In the rigid steel stand of a life-size show figure, this piece joins the top of a leg to the 6 mm steel plate that carries the upper body. The leg is a steel tube, 32 mm outside with a 3 mm wall, which arrives upright from below; measured from its axis, the plate has 9 mm holes at x = −5, y = ±38 and at x = 18, y = ±22, and only its top can be reached with a tool. Up to 25 N m in any direction and 350 N of weight pass through the joint, indoors, and 120 are needed a year, alike for both legs.

The tube can't take screws itself, so I weld it to a flat flange of mild steel S235, laser cut and then tapped. Since a driver reaches only the top of the plate, the threads must be in this piece: four M8, right through 10 mm, which gives 1.25 diameters of thread without nuts.

At worst the joint tips about the edge at x = 27. The two far screws, 32 mm away, then share 25 N m / 0.032 m, or about 390 N each, which is little for M8.

The outline follows the holes and leaves at least 5 mm of steel outside each thread. Beside the tube at least 7 mm of flange stays free for a fillet weld all round. A 16 mm hole in the middle vents the tube. The outline is the same in front and behind, and one part serves both legs.

CAD program (FreeCAD, mm):

```python
"""Hip flange."""

import math
import FreeCAD as App
import Part
from FreeCAD import Vector

BOTH = (1, -1)
FLANGE_T = 10
HIP_HOLES = [(x, s * y) for x, y in ((-5, 38), (18, 22)) for s in BOTH]  # M8


def outline(corners):
    """A face in the XY plane, from corners (x, y, radius)."""
    points, ends = [Vector(x, y, 0) for x, y, r in corners], []
    for k, corner in enumerate(corners):
        here = points[k]
        a = (points[k - 1] - here).normalize()
        b = (points[(k + 1) % len(points)] - here).normalize()
        half = a.getAngle(b) / 2
        leg, rise = corner[2] / math.tan(half), corner[2] / math.sin(half) - corner[2]
        ends.append((here + a * leg, here + (a + b).normalize() * rise, here + b * leg))
    edges = []
    for end, after in zip(ends, ends[1:] + ends[:1]):
        edges.append(Part.Arc(*end).toShape())
        if (after[0] - end[-1]).Length > 1e-6:
            edges.append(Part.LineSegment(end[-1], after[0]).toShape())
    return Part.Face(Part.Wire(edges))


corners = [(-23, -14, 9), (-13, -48, 8), (3, -48, 8), (27, -27, 9), (27, 27, 9), (3, 48, 8), (-13, 48, 8), (-23, 14, 9)]
pattern = HIP_HOLES

flange = outline(corners).extrude(Vector(0, 0, FLANGE_T))
for x, y in pattern:
    flange = flange.cut(Part.makeCylinder(8 / 2, FLANGE_T, Vector(x, y, 0)))
flange = flange.cut(Part.makeCylinder(16 / 2, FLANGE_T))  # vents the tube

result = flange
Part.show(result)
```
